Fifteen thin bars on edge, at 15 mm pitch, carry the load in a grating leaf. Left alone they could lean over, and a wheel would bend only the few it stands on. Four of these pieces per leaf tie the bars together. The crew's pit hook also catches one of them to lift the leaf, with up to 40 N.

From the frame's ledge, on which the leaf rests, the bars' undersides are 7 mm up. The bars must not be cut. The leaf's side bars have their inner faces 241 mm apart and stand on the ledge, and the leaf must not rock on anything else. The bars carry a 3.3 kN wheel on 100 x 100 mm, and 10 kN on a 240 mm block in a test to destruction. Wet, outdoors; 8,000 a year.

With the bars left whole, the tie has to go under them, in 7 mm. Round bar of 6 mm leaves 1 mm above the ledge, so the leaf rests only where it should. The rod is sawn to 241 mm and welded to the side bars at its ends.

A round rod touches each bar only along a short line and leaves room for a tack beside the crossing. The tack lies well above the ledge.

It is S355, because it works hard for its size. I estimate about 250 MPa under the wheel at the worst place, still to be tested. At 10 kN I expect it to yield locally while the bars above go on carrying; a thicker rod would have to take depth from those bars. The 40 N of the hook is small beside this. The rods are galvanized with the leaf.

The model, in OpenSCAD:

```openscad
// Cross rod.

$fn = 96;

SIZE = 520;
SHEET = 3;
GAP = 4;  // beside and in front of each leaf
FLAT_T = 5;  // side bars, end bands and lugs
CROSS_D = 6;
HALF = SIZE / 2;
INSIDE = HALF - SHEET;
LEAF_W = INSIDE - 1.5 * GAP;
BAND_L = LEAF_W - 2 * FLAT_T;

rotate([0, 90, 0])
    cylinder(h = BAND_L, d = CROSS_D, center = true);
```
